This is the swinging head's frame on a miter saw; it covers the upper blade and carries the drive. From the pivot (x right, y back, z up, mm), a 12 mm pin joins it between ears 75 mm apart, round a lifting spring 42 mm across. The 254 mm blade centres on (y −203, z −68) at x 0; its 35 × 10 mm bearing starts at x 15. A gear case seats at x 18 with M5 screws at (−166, −70), (−237, −82), (−157, −21), (−262, −40) and 4 mm dowels at (−168, −48), (−243, −61). The lower guard's plate seats at x −18, with M5 at (−144.5, −38.5), (−255, −72); that guard sweeps past within 147 mm of (−208, −56). The handle sits at z 76, screwed at x 44, y −122 and −153. Chips leave upward at y −60 through a 38 mm spigot. Depth screws M5 and M6 stand at x −37.5, y −39 and −57. The head swings from 46° above level, where its tail rests on the bracket 25.5 mm below the pivot, to 3° below level, where an 8 mm lock pin enters it from the right at (1, 17). The hand pushes 200 N at x 106, y −376; 30,000 yearly.

Blade, gears and pivot must keep their places to each other, so one A380 die casting holds them. The bearing's 34.98 mm seat and the gear case's face are cut in one set-up, and the dowel holes are reamed. The pivot bore is reamed through a hub 74.8 mm wide, leaving 0.16 mm between the ears.

The shell has a 138 mm radius and leaves 6 mm round the teeth. Behind the blade it widens into a chute that turns the chips up into the 38 mm port. The hub is hollow for the spring.

The handle's lug stands off the shell on the right, with a slot between them, open at the top, through which the lower guard passes.

At the bottom stop the push becomes 200 × 376/39 = 1.9 kN on the M5 depth screw. Its lug is about 8 mm thick and 35 mm wide, which keeps the bending near 65 MPa.

The model, in CadQuery:

```python
"""Upper guard."""

from math import atan2, cos, degrees, dist, hypot, radians, sin, tan
import cadquery as cq

PLANES = {"x": "YZ", "z": "XY"}
PITCH = {3: 0.5, 4: 0.7, 5: 0.8, 6: 1, 8: 1.25, 10: 1.5}
SIDES = (1, -1)
X = cq.Vector(1, 0, 0)
Z = cq.Vector(0, 0, 1)


class Drilled:
    def __init__(self, at, along, d, depth, kind="drill"):  # kind: drill, tap or ream
        self.at, self.along, self.d, self.depth, self.kind = at, along, d, depth, kind


def polar(r, angle, centre=(0, 0)):
    return centre[0] + r * cos(radians(angle)), centre[1] + r * sin(radians(angle))


def turned(point, angle):
    return polar(hypot(*point), degrees(atan2(point[1], point[0])) + angle)


def swung(u, v, *radius):
    """Where a point of the gear case lies on the head; v runs from the arbor toward the motor."""
    return (*[p + q for p, q in zip(ARBOR, turned((u, v), SWING))], *radius)


STOCK = 0.5
PIVOT, PIVOT_D, RAISED = (10, 275), 12, 46
LEDGE_Z = 250
EAR_X = (37.5, 43.5)
LATCH_AT = polar(17, 90, PIVOT)
LATCH_D = 8
CHOP = 49
ARBOR, GUARD_R, GUARD_HALF, GUARD_LOW = (-203, -68), 138, 14, -84
HEAD_HALF, HEAD_HUB_R = EAR_X[0] - 0.08, 24.5
PORT_Y, PORT_LOW, CHUTE_Z, PORT_TOP, PORT_D = -60, 18, 21, 52, 38
PLATE_AT, PLATE_R, PLATE_X = (-200, -60), 66, -18
PLATE_SCREWS = [(-144.5, -38.5), (-255, -72)]
LATCH_HOLE = Drilled((HEAD_HALF - 0.4, *polar(dist(LATCH_AT, PIVOT), 90 + RAISED - CHOP)), -X, LATCH_D + 0.5, 7.5)
DEPTH_X, DEPTH_Y, LUG_Z = -37.5, (-39, -57), (15, 23)
HANDLE_Z, HANDLE_SEATS = (76, 92, 108), [(44, -122), (44, -153)]
LUG_X, LUG_Y, LUG_ROOT = 22, (-163, -112), (46, 1)  # the handle's lug stands off the guard
LUG_UNDER, LUG_TOP = HANDLE_Z[0] - 4.5, HANDLE_Z[0] + 1.3
CASE_X, BEARING_X, BEARING_SEAT = 18, 15, 34.98  # bearing 6003
SWING = 10  # the motor leans forward about the arbor
CASE_SCREWS, CASE_DOWELS = [swung(s * u, v) for u, v in ((36, -8), (53, 38)) for s in SIDES], [swung(s * 38, 14) for s in SIDES]
# the gear case's edge; its upper sides run on into the motor's end, which overlaps it
CASE_EDGE = [swung(14, -30, 15), swung(44, -16, 8), swung(61, 30, 15), swung(61, 45, 6), swung(16, 78),
             tuple(4 * p - 3 * q for p, q in zip(swung(-46, 58), (-271, -28))),
             (-271, -28, 5), (-271, -54, 5), swung(-44, -16, 8), swung(-14, -30, 15)]
MOTOR_EDGE = [swung(46, 20), swung(46, 87.5, 6), swung(-46, 87.5, 6), swung(-46, 20)]
PLATE_HOLES = [Drilled((PLATE_X, *at), X, 5, 9.5, "tap") for at in PLATE_SCREWS]
CASE_HOLES = [Drilled((CASE_X, *at), -X, 5, 9.5, "tap") for at in CASE_SCREWS]
GUARD_HOLES = [*PLATE_HOLES, *CASE_HOLES, LATCH_HOLE, *[Drilled((CASE_X, *at), -X, 3.97, 9, "ream") for at in CASE_DOWELS],
               Drilled((-HEAD_HALF, 0, 0), X, PIVOT_D + 0.03, 2 * HEAD_HALF + 2, "ream"),
               Drilled((DEPTH_X, DEPTH_Y[0], LUG_Z[1]), -Z, 5, 10, "tap"), Drilled((DEPTH_X, DEPTH_Y[1], LUG_Z[1]), -Z, 6, 10.5, "tap"),
               *[Drilled((*at, HANDLE_Z[0]), -Z, 4.5, 8) for at in HANDLE_SEATS]]


def shape(corners):
    """A sketch through corners (u, v) or (u, v, radius)."""
    points = [c[:2] for c in corners]
    sketch = cq.Sketch().polygon([*points, points[0]])
    for c in corners:
        if len(c) > 2:
            sketch = sketch.vertices(cq.selectors.NearestToPointSelector((*c[:2], 0))).fillet(c[2]).reset()
    return sketch


def rect(u0, u1, v0, v1, r=0):
    return [(u, v, r) if r else (u, v) for u, v in ((u0, v0), (u1, v0), (u1, v1), (u0, v1))]


def inset(corners, by):
    """Moves the sides of a convex, counter-clockwise outline inward."""
    smaller = []
    for p, q, n in zip(corners[-1:] + corners[:-1], corners, corners[1:] + corners[:1]):
        a, b = atan2(q[1] - p[1], q[0] - p[0]), atan2(n[1] - q[1], n[0] - q[0])
        corner = polar(by / cos((b - a) / 2), degrees((a + b) / 2) + 90, q)
        smaller.append((*corner, *[r - by for r in q[2:] if r > by]))
    return smaller


def level(body, axis, height, at=(0, 0)):
    """Stands a body made on XY on the plane across an axis."""
    place = cq.Location(cq.Plane.named(PLANES[axis])) * cq.Location((*at, height))
    return cq.Workplane(obj=body.val().moved(place))


def pad(corners, start, end, axis="z", draft=1.5):
    """Extrudes an outline along an axis; it narrows from start to end."""
    body = cq.Workplane("XY").placeSketch(shape(corners)).extrude(abs(end - start), taper=draft)
    if end < start:
        body = body.mirror("XY")
    return level(body, axis, start)


def case_pad(by, start, end, draft):
    """The outline of the gear case and the motor's end, inset and extruded along x."""
    return pad(inset(CASE_EDGE, by), start, end, "x", draft).union(pad(inset(MOTOR_EDGE, by), start, end, "x", draft))


def spin(profile, axis="z", at=(0, 0), arc=(0, 360)):
    """Revolves corners (radius, height) about an axis."""
    body = cq.Workplane("XZ").placeSketch(shape(profile)).revolve(arc[1] - arc[0], (0, 0, 0), (0, 1, 0))
    if arc[0]:
        body = body.rotate((0, 0, 0), (0, 0, 1), arc[0])
    return level(body, axis, 0, at)


def post(at, d, start, end, axis="z", draft=1.5):
    """A round boss, or a cored hole, that narrows from start to end."""
    return spin([(0, start), (d / 2, start), (d / 2 - abs(end - start) * tan(radians(draft)), end), (0, end)], axis, at)


def trim(body, origin, normal):
    """Takes off all that lies beyond a plane."""
    beyond = cq.Workplane(cq.Plane(origin, normal=normal)).box(2000, 2000, 1000, centered=(True, True, False))
    return body.cut(beyond)


def block(x0, x1, y0, y1, z0, z1):
    return (cq.Workplane("XY").box(abs(x1 - x0), abs(y1 - y0), abs(z1 - z0), centered=False)
            .translate((min(x0, x1), min(y0, y1), min(z0, z1))))


def pilot(hole):
    """Size and depth of the drill that makes a hole, or goes before its tap or reamer."""
    if hole.kind == "tap":
        return round(hole.d - PITCH[hole.d] + 0.01, 1), hole.depth + 2 * PITCH[hole.d]
    return (round(hole.d - 0.2, 1), hole.depth + 0.5) if hole.kind == "ream" else (hole.d, hole.depth)


def drill(body, holes):
    for hole in holes:
        d, depth = pilot(hole)
        mouth = [(hole.d / 2, -1), (hole.d / 2, hole.depth), (d / 2, hole.depth)] if d < hole.d else [(d / 2, -1)]
        tool = spin([(0, -1), *mouth, (d / 2, depth), (0, depth + 0.3 * d)])
        place = cq.Location(cq.Plane(hole.at, normal=hole.along))
        body = body.cut(cq.Workplane(obj=tool.val().moved(place)))
    return body


def guard_room():
    """Room for the blade, the chips and the spring, open downward."""
    low = -135
    blade = pad(rect(-11.9, 11.9, ARBOR[0] - GUARD_R + 3.5, -60), low, 70, draft=0.7).intersect(
        pad([(ARBOR[0] - GUARD_R + 3, low), (ARBOR[0] - GUARD_R + 5.1, ARBOR[1] + 4), (-100, 15), (-50, 15), (-50, low)], -20, 20, "x", 0)
        .union(post(ARBOR, 2 * (GUARD_R - 5), -20, 20, "x", 0)))
    hub = pad(rect(-32.6, 32.6, -24, 70), low, 30, draft=0.7).intersect(
        pad([(-23, low), (-21.7, 2), (0, 12.5), (80, 12.5), (80, low)], -40, 40, "x", 0)
        .union(post((0, 0), 2 * 21.8, -40, 40, "x", 0)))
    return (pad([(-22.4, -2), (29.4, -2), (29.4, -72), (11, -108), (-11, -108), (-22.4, -76)], low, CHUTE_Z, draft=0.7)
            .union(blade)
            .union(hub)
            .union(post((0, PORT_Y), PORT_D - 0.6, PORT_LOW, PORT_TOP, draft=0.6)))


def guard_gap(left):
    """Room for the lower guard between the shell and the handle's lug, when the work lifts it."""
    gap = pad(rect(left, LUG_X + 0.7, LUG_Y[0] - 1.2, LUG_Y[1] + 1.2), LUG_TOP, -5, draft=0.5)
    return trim(gap, (0, LUG_Y[0], LUG_ROOT[0]), (0, LUG_ROOT[1] - LUG_ROOT[0], LUG_Y[0] - LUG_Y[1]))


def handle_lug():
    (y0, y1), (z0, z1) = LUG_Y, LUG_ROOT
    lug = pad([(y0, z0 - 34), (y1, z1 - 34), (y1, LUG_TOP), (y0, LUG_TOP)], GUARD_HALF - 0.7, 58, "x", 1)
    lug = trim(lug, (58, 0, 40), (2, 0, -1))
    return (lug.cut(pad(rect(y0 + 4, y1 - 4, -40, LUG_UNDER + 0.25), 59, LUG_X + 4, "x", 1))
            .cut(pad([(y0 + 4.6, -40), (y1 - 4.6, -40), (y1 - 4.6, z1 - 1), (y0 + 4.6, z0 - 9)], LUG_X + 4, GUARD_HALF - 0.7, "x", 1))
            .cut(guard_gap(0)))


def cast_upper_guard():
    side = [(0, 24.2), (-110, 24.2), (-140, -66), (-38, -66, 3), (-30, -28, 10), (-12, -19), (0, 0)]
    tail = [(0, 6), (34, 6), *[turned((y, z), RAISED) for y, z in ((33, LEDGE_Z - PIVOT[1] - 0.9), (23, LEDGE_Z - PIVOT[1] - 0.7), (0, -14))]]

    guard = pad(side, 0, -24, "x", 1).union(pad(side, 0, 31, "x", 1))
    guard = trim(guard, (-24, -77, 0), (-34, -10, 0))
    guard = trim(guard, (31, -73, 0), (36, -17, 0))

    cheek = pad([(0, 8), (-112, 8), (-112, -17), (0, -17)], -13, -26.5, "x", 2)
    guard = guard.union(trim(cheek, (-26.5, -68, 0), (-40, -12, 0)))

    drum = spin([(0, -GUARD_HALF), (GUARD_R - 0.3, -GUARD_HALF, 7), (GUARD_R, 0), (GUARD_R - 0.3, GUARD_HALF, 7), (0, GUARD_HALF)], "x", ARBOR)
    drum = trim(drum, (0, 0, GUARD_LOW), -Z)
    guard = guard.union(drum.cut(block(-20, 20, -125, 0, -66, -100)))

    for s in SIDES:
        guard = (guard.union(post((0, 0), 2 * HEAD_HUB_R + 0.6, 0, s * (HEAD_HALF - 1.9), "x", 0.7))
                 .union(post((0, 0), 21, s * (HEAD_HALF - 3), s * HEAD_HALF + (s > 0) * STOCK, "x", 3))
                 .union(pad(tail, 0, s * (HEAD_HALF - 2.2), "x", 0.6)))
    guard = guard.union(post(LATCH_HOLE.at[1:], 14.5, HEAD_HALF - 3, LATCH_HOLE.at[0], "x", 3))
    guard = guard.union(spin([(0, 20), (23, 20), (23, 38), (24.5, 39), (24.5, 43), (23, 44), (23, 46), (24, 47), (24, 50),
                              (22.5, PORT_TOP), (0, PORT_TOP)], at=(0, PORT_Y)))
    guard = guard.union(pad(rect(DEPTH_Y[1] - 9, DEPTH_Y[0] + 8, LUG_Z[0] - 0.4, LUG_Z[1] + 0.7, 2), -18, DEPTH_X - 7.5, "x", 1))

    # left face: ring round the mounting plate, its pads, the arrow
    guard = guard.union(spin([(PLATE_R + 2, -13), (PLATE_R + 2.3, PLATE_X + 0.3), (PLATE_R + 4, PLATE_X + 0.3),
                              (PLATE_R + 18, -GUARD_HALF), (PLATE_R + 18, -13)], "x", PLATE_AT, (20, 190)))
    for at in PLATE_SCREWS:
        guard = guard.union(post(at, 14, -13, PLATE_X, "x"))
    for bar in ([(-281, -8), (-299, -6), (-301, -15), (-282, -19)], [(-283, -22), (-302, -18), (-304, -26), (-284, -29)],
                [(-283, -32), (-307, -28), (-303, -37), (-296, -40)]):
        guard = guard.union(pad(bar, -13.5, -15, "x", 10))

    # right face: seat of the gear case and lug for the handle
    guard = guard.union(case_pad(0, 0, CASE_X + STOCK, 1))
    guard = guard.cut(case_pad(5, CASE_X + 1, GUARD_HALF + 0.1, 1.5))
    for at in CASE_SCREWS + CASE_DOWELS:
        guard = guard.union(post(at, 15, GUARD_HALF, CASE_X + STOCK, "x"))
    guard = guard.union(post(ARBOR, 44, 12, BEARING_X + 10, "x"))
    guard = guard.union(handle_lug())

    guard = guard.cut(guard_room()).cut(guard_gap(GUARD_HALF - 0.8))
    y, z = ARBOR
    flange_room = (cq.Workplane("YZ", origin=(-20, 0, 0))
                   .moveTo(y - 36, -110).lineTo(y + 36, -110).lineTo(y + 36, z)
                   .threePointArc((y, z + 36), (y - 36, z)).close()
                   .extrude(15))
    return (guard.cut(flange_room)
            .cut(post(ARBOR, 34.4, BEARING_X + 10, BEARING_X + STOCK, "x"))
            .cut(post(ARBOR, 29, BEARING_X + 1, 5, "x")))


guard = cast_upper_guard()
guard = guard.cut(case_pad(-3, CASE_X, CASE_X + 1, 0).cut(post(ARBOR, 2 * 22.5, CASE_X, CASE_X + 1, "x", 0)))
guard = guard.cut(post(ARBOR, BEARING_SEAT, BEARING_X + 10, BEARING_X, "x", 0))
guard = guard.cut(post((0, PORT_Y), PORT_D, PORT_TOP, PORT_LOW, draft=0))
guard = trim(guard, (0, 0, HANDLE_Z[0]), Z)
guard = guard.cut(post((0, 0), 24, HEAD_HALF, HEAD_HALF + 1, "x", 0))
guard = guard.cut(block(DEPTH_X - 8, DEPTH_X + 10, -80, -28, LUG_Z[1], LUG_Z[1] + 2))
guard = drill(guard, GUARD_HOLES)

result = guard
```
